A quartz outlet tube has to be held in the front of a cleaning head and changed there by a technician. Measure from the head's front face.

- Tube 7 mm across, projecting 9.5 forward. Its flange, 11 mm across, has its front face 8 behind the datum.
- An O-ring behind the flange presses it forward; liquid at 2 bar adds 21 N.
- The head offers an M22 × 1 thread and a firm shoulder 8 deep, open in the middle to 11.6 mm.
- Tightening must not load the quartz beyond the O-ring's force.
- The last few millimetres of tube stay bare, so that the jet leaves cleanly.
- Splashed with water and dilute ammonia-peroxide above a wafer: no metal.
- Removable from the front with a simple hand tool.
- 300 a year, plus spares.

PTFE resists the splash and gives the glass a soft seat. The piece is turned from rod.

Its threaded length is 8 mm, the same as the depth of the head's shoulder, so it bottoms on the head, and tightening loads the quartz only through its seal. The flange bears on a ring from 7.8 to 11 mm, 47 mm², so the 21 N from the liquid adds just 0.45 MPa.

The 7.2 mm bore leaves 0.1 mm all round the tube. A 10.5 mm boss carries that bore 4.5 mm past the front face; it shields the tube from side knocks and leaves 5 mm bare. The boss's front rim is rounded.

Two 2 mm holes on a 16 mm circle, 3 mm deep, take a pin spanner outside the boss.

The model, in CadQuery:

```python
"""Retainer."""

import cadquery as cq

BREAK = 0.3  # broken edges
LEAD = 0.7
BOSS_D, BOSS_L, BOSS_EDGE = 10.5, 4.5, 0.8
RETAINER_THREAD, RETAINER_L, RETAINER_BORE = 22, 8, 7.2  # it bottoms on the body, not on the quartz
PIN_D, PIN_DEPTH, PIN_CIRCLE = 2, 3, 16  # for the retainer's pin spanner

boss = (
    cq.Workplane("XY")
    .circle(BOSS_D / 2)
    .extrude(-BOSS_L)
    .faces("<Z")
    .edges()
    .fillet(BOSS_EDGE)
)

pin_holes = (
    cq.Workplane("XY")
    .polarArray(PIN_CIRCLE / 2, 0, 360, 2)
    .circle(PIN_D / 2)
    .extrude(PIN_DEPTH)
)

retainer = (
    cq.Workplane("XY")
    .circle(RETAINER_THREAD / 2)
    .extrude(RETAINER_L)
    .edges("%CIRCLE")
    .chamfer(LEAD)
    .union(boss)
    .faces(">Z")
    .workplane()
    .hole(RETAINER_BORE)
    .faces(">Z")
    .edges(cq.selectors.RadiusNthSelector(0))
    .chamfer(BREAK)
    .cut(pin_holes)
)

result = retainer
```
